The electronics end of a 160 mm robot joint needs a cover which, on swinging joints, is also the second pivot. Measure from the shoulder it sits on, which has a centring step 135.9 mm across and 1 mm high. Four M4 threads wait under clearance holes in that shoulder, on a 148 mm circle, 25° to either side of one diameter at both its ends; they start 4 mm below the shoulder and are 11 mm deep. Inside are a 130 mm circuit board and wiring that reaches 27.5 mm. Outside, a yoke cheek begins at 34.5 mm and holds a 25 × 37 × 7 mm ball bearing flush with that face; the joint turns against it. The joint's supply must enter on the axis, through a round socket of 16 mm. The pivot takes up to 2 kN sideways when the gantry brakes. Seventy-two a year.

Since the supply comes in on the axis, the pivot has to be hollow. I turn cap and journal in one piece from 6061, so that the bearing runs true to the joint. The journal is 24.98 mm in diameter, a sliding fit in the bearing, with a 16 mm bore in which the socket is bonded. At 2 kN, 3.5 mm from its root, it sees only 7,000 / 1,270 = 5.5 MPa.

The inside is 28.5 mm deep and clears the wiring. A 4 mm end wall puts the outer face at 32.5 mm, so 2 mm remain to the fixed cheek. A small shoulder bridges that gap and touches the bearing's inner ring alone.

The rim is 12 mm thick, enough for four long M4 screws with sunk heads. It is turned in two chuckings, drilled and counterbored on the mill, and anodised.

The part in build123d (millimetres):

```python
"""Large cap. Its hollow journal is the swing joint's second bearing, and holds the socket.

z = 0 is the joint's output face; the shoulder that the cap sits on is at z = -104.5, and the journal points down."""

import math
from types import SimpleNamespace as Sizes
from build123d import *

LARGE = Sizes(name="Large", unit="strain wave reducer unit size 40, 160:1, with crossed roller bearing", ratio=160, r=80, pilot=63.5, out=46, race=52,
              cup=24, teeth=43, flange=33, joint=45, spline=66, spline_r=62, flex=50, stator=68, air=42, hub=33, stack=24, room=68, brake=53,
              flange_r=72, flange_screw=6, flange_count=12, out_r=36, out_screw=8, out_count=6, out_turn=0, out_depth=18, cap_r=74, lead_r=59,
              dowel=8, dowel_turn=30, board_d=130, board_screw_r=46, board_turn=30, bush=8, bush_bore=6.6, lead=6)
SMALL = Sizes(name="Small", unit="strain wave reducer unit size 20, 100:1, with crossed roller bearing", ratio=100, r=46.5, pilot=36, out=23, race=28,
              cup=17, teeth=33, flange=28, joint=38, spline=46, spline_r=33.5, flex=25, stator=34, air=20, hub=15, stack=20, room=36, brake=35,
              flange_r=41, flange_screw=5, flange_count=8, out_r=16, out_screw=6, out_count=4, out_turn=45, out_depth=13, cap_r=41, lead_r=30,
              dowel=6, dowel_turn=90, board_d=70, board_screw_r=31, board_turn=60, bush=5.5, bush_bore=4.2, lead=3.5)
BEARING_W = 5
SLIP = 0.02
BRAKE_T = 12
SPACER_T = 5.5
JOURNAL_BORE = 16
for j in (LARGE, SMALL):
    j.wall = j.spline + 1.5 + BEARING_W
    j.rear = j.wall + j.stack + 4
    j.brake_at = j.rear + 5
    j.board = j.brake_at + BRAKE_T + SPACER_T
    j.length = j.board + (14 if j is LARGE else 13)
JOURNAL_D = 25
JOURNAL_W = 7
DOWN = (0, 0, -1)
CLEARANCE = {3: 3.4, 4: 4.5, 5: 5.5, 6: 6.6, 8: 9, 10: 11}
COUNTERBORE = {3: 6.5, 4: 8, 5: 10, 6: 11, 8: 15}
CUT = Mode.SUBTRACT


def facing(way, points):
    """Places of holes and screws on a face that looks that way."""
    return [Plane(point, z_dir=way).location for point in points]


def polar(r, angle, z=0):
    return r * math.cos(math.radians(angle)), r * math.sin(math.radians(angle)), z


def holes(spots, d, depth):
    """Plain, reamed or tapped holes; threads stand at their major diameter."""
    add([spot * Solid.make_cylinder(d / 2, depth, Plane.XY.offset(-depth)) for spot in spots], mode=CUT)


def screw_holes(spots, size, depth, seat=0):
    holes(spots, CLEARANCE[size], depth)
    if seat:
        holes(spots, COUNTERBORE[size], seat)


def turned(points, mode=Mode.ADD, at=Location()):
    """Revolves (radius, z) about z; a third number chamfers that corner."""
    corners = []
    for k, (r, z, *size) in enumerate(points):
        for other in (points[k - 1], points[(k + 1) % len(points)]) if size else (None,):
            step = size[0] / math.dist(other[:2], (r, z)) if other else 0
            corners.append((r + step * (other[0] - r), 0, z + step * (other[1] - z)) if other else (r, 0, z))
    add(at * Solid.revolve(Face(Wire.make_polygon(corners)), 360, Axis.Z), mode=mode)


def cap_spots(j, depth):
    return facing(DOWN, [polar(j.cap_r, angle, -depth) for angle in (65, 115, 245, 295)])


def cap_body(j, centre):
    rim, inside = -j.rear - 4, -j.board - 10
    turned([(j.room, rim, 0.3), (j.r, rim, 0.5), (j.r, -j.length, 1), *centre, (centre[-1][0], inside), (j.room, inside)])
    screw_holes(cap_spots(j, j.length), 4, j.length + rim, 4.5)


end, shoulder, r = -LARGE.length - 2 - JOURNAL_W - 1, -LARGE.length - 2, (JOURNAL_D - SLIP) / 2
with BuildPart() as part:
    cap_body(LARGE, [(14.2, -LARGE.length), (14.2, shoulder), (r, shoulder), (r, end, 0.5), (JOURNAL_BORE / 2, end, 1)])

result = part.part
```
